- Carries a welding torch in front of a robot's shock sensor.
- Datum: the sensor's front face, x = 0, with x pointing to the torch.
- Sensor: 88 mm across, with a 43.9 mm spigot 3 mm high; three M4 threads on a 70 mm circle at 95, 215 and 335°; a 4 mm dowel on a 64 mm circle at 180°.
- Torch: an insulating bush, pressed in from the front, 29.58 mm across from x = 36 to 75. Its 36 mm collar rests on this part's front end.
- A 4 mm cross pin at x = 62.5, on the dowel's side (180°), sets the torch's angle.
- The torch cable's end comes in from behind, through the middle.
- A touch can push the nozzle, 370 mm ahead, sideways with 50 N.
- Spatter; low mass. 1,500 a year.

Everything here is round and on one axis, so the part is turned from 6061-T6 bar; it is light, and resists corrosion without a coating. A cone joins the 86 mm rim to a 36 mm nose. It is stiff, and spatter finds few ledges on it.

The rear bore is 44 mm, to centre on the sensor's spigot and take the cable's end. It narrows to 29.5 mm for the bush, which gives 0.08 mm of interference. The nose's wall is 3.25 mm. At its root, the push gives 50 × 322 / 2,515 = 6.4 MPa.

The M4 screws go in from the front through 8 mm counterbores in the slope, with 8 mm of metal under their heads. These three are the only holes through the rim, and their screws fill them; spatter could fly through an open one onto the sensor. The dowel fixes the angle on the sensor, and the cross hole takes the torch's pin.

The part in build123d (millimetres):

```python
"""Torch cone. The sensor's front face, the brief's x = 0, lies at x = 131 here."""

import math
from build123d import *

def ring(circle, count, start=0, at=(0, 0)):
    return fan(circle, [start + 360 * k / count for k in range(count)], at)


def fan(circle, angles, at=(0, 0)):
    return [(at[0] + circle / 2 * math.cos(math.radians(a)), at[1] + circle / 2 * math.sin(math.radians(a))) for a in angles]


CLEAR = {3: 3.4, 4: 4.5, 5: 5.5, 6: 6.6, 8: 9, 10: 11, 12: 13.5, 16: 18}
SPOTFACE = {3: 6.5, 4: 8, 5: 10, 6: 11, 8: 14.5, 10: 17.5, 16: 32}
SENSOR_FRONT = 131
CONE_NECK = 185
CONE_FRONT = 206
CONE_SCREWS = ring(70, 3, 95)
CONE_DOWEL = fan(64, (180,))
NECK_PIN_AT = [(193.5, 0)]
AXES = {"X": (Plane.YZ, 1), "Y": (Plane.XZ, -1), "Z": (Plane.XY, 1)}
CUT, CENTRE = Mode.SUBTRACT, ((0, 0),)


def plane(axis, t):
    base, sign = AXES[axis]
    return base.offset(sign * t)


def point(axis, t, at=(0, 0)):
    return plane(axis, t).from_local_coords(Vector(*at))


def polygon(points):
    return Face(Wire.make_polygon(points))


def revolved(axis, profile, at=(0, 0)):
    section = polygon([point(axis, t, (at[0] + d / 2, at[1])) for d, t in profile])
    return Solid.revolve(section, 360, Axis(point(axis, 0, at), point(axis, 1)))


def turned(axis, profile, points=CENTRE, mode=Mode.ADD):
    add([revolved(axis, profile, at) for at in points], mode=mode)


def rod(axis, d, a, b, points=CENTRE, mode=Mode.ADD, taper=0):
    turned(axis, [(0, a), (d, a), (d - 2 * abs(b - a) * math.tan(math.radians(taper)), b), (0, b)], points, mode)


def hole(axis, d, a, b, points=CENTRE):
    rod(axis, d, a, b, points, CUT)


def reamed(axis, d, a, b, points):
    """A blind dowel hole, with the drill's hole and point beyond it."""
    way, core = math.copysign(1, b - a), d - 0.2
    turned(axis, [(0, a), (d, a), (d, b), (core, b), (core, b + way / 2), (0, b + way * (0.5 + 0.3 * core))], points, CUT)


CONE = [(45, SENSOR_FRONT), (86, SENSOR_FRONT), (86, 137), (36, CONE_NECK - 6), (36, CONE_FRONT), (30.5, CONE_FRONT), (29.5, CONE_FRONT - 0.5), (29.5, 165), (44, 150), (44, SENSOR_FRONT + 0.5)]
CONE_SEAT = 139

with BuildPart() as cone:
    turned("X", CONE)
    hole("X", CLEAR[4], SENSOR_FRONT, CONE_NECK, CONE_SCREWS)
    hole("X", SPOTFACE[4], CONE_SEAT, CONE_NECK, CONE_SCREWS)
    reamed("X", 4, SENSOR_FRONT, SENSOR_FRONT + 6, CONE_DOWEL)
    hole("Y", 4, 0, -20, NECK_PIN_AT)

result = cone.part
```
